- Short upright that steadies the knee rail of a walkway guard between the guard's ends.
- It stands on a flat steel beam, height 0, and is welded to it.
- Above it runs the knee rail, a round tube of 22 mm, level, with its centre at 460 mm. The post meets it from below at a right angle and must not stand out past its sides.
- The main push on the guard acts higher up and goes mostly to the end posts. This post's share is estimated at 55 N m at its foot.
- Someone may stand on the rail: 1 kN straight down.
- Painted, indoors. Yearly need: 80.

Since the post may not stand out past the rail, I use the same 22 mm round tube. With a 2 mm wall its modulus is 577 mm³, so 55 N m gives 95 MPa, well inside S235. A person's weight adds 8 MPa. The post could not take the guard's whole push alone; that is the end posts' work.

The upper end is where a plain cut fails. A square end would touch the round rail only along its crown and leave open gaps at both sides. So the end is coped with a 22 mm cutter to the rail's own curve, and its tips reach to 6 mm below the rail's centre, where the weld can run all round.

The lower end stays square for the flat beam. The tube is sawn to 454 mm, coped in a jig, welded and painted.

The model, in FreeCAD:

```python
"""Guard post."""

import FreeCAD as App
import Part
from FreeCAD import Vector

KNEE_H = 460
KNEE_D = 22
POST_COPE = 6
X = Vector(1, 0, 0)


def round_tube(d, wall, length):
    outside = Part.makeCylinder(d / 2, length)
    bore = Part.makeCylinder(d / 2 - wall, length)
    return outside.cut(bore)


def copes(d, along, centres):
    """Saddles in a tube's ends, for tubes of diameter d that cross it there."""
    return [Part.makeCylinder(d / 2, 2 * d, centre - along * d, along) for centre in centres]


def make_guard_post():
    post = round_tube(KNEE_D, 2, KNEE_H - POST_COPE)
    return post.cut(copes(KNEE_D, X, [Vector(0, 0, KNEE_H)]))


result = make_guard_post()
Part.show(result)
```
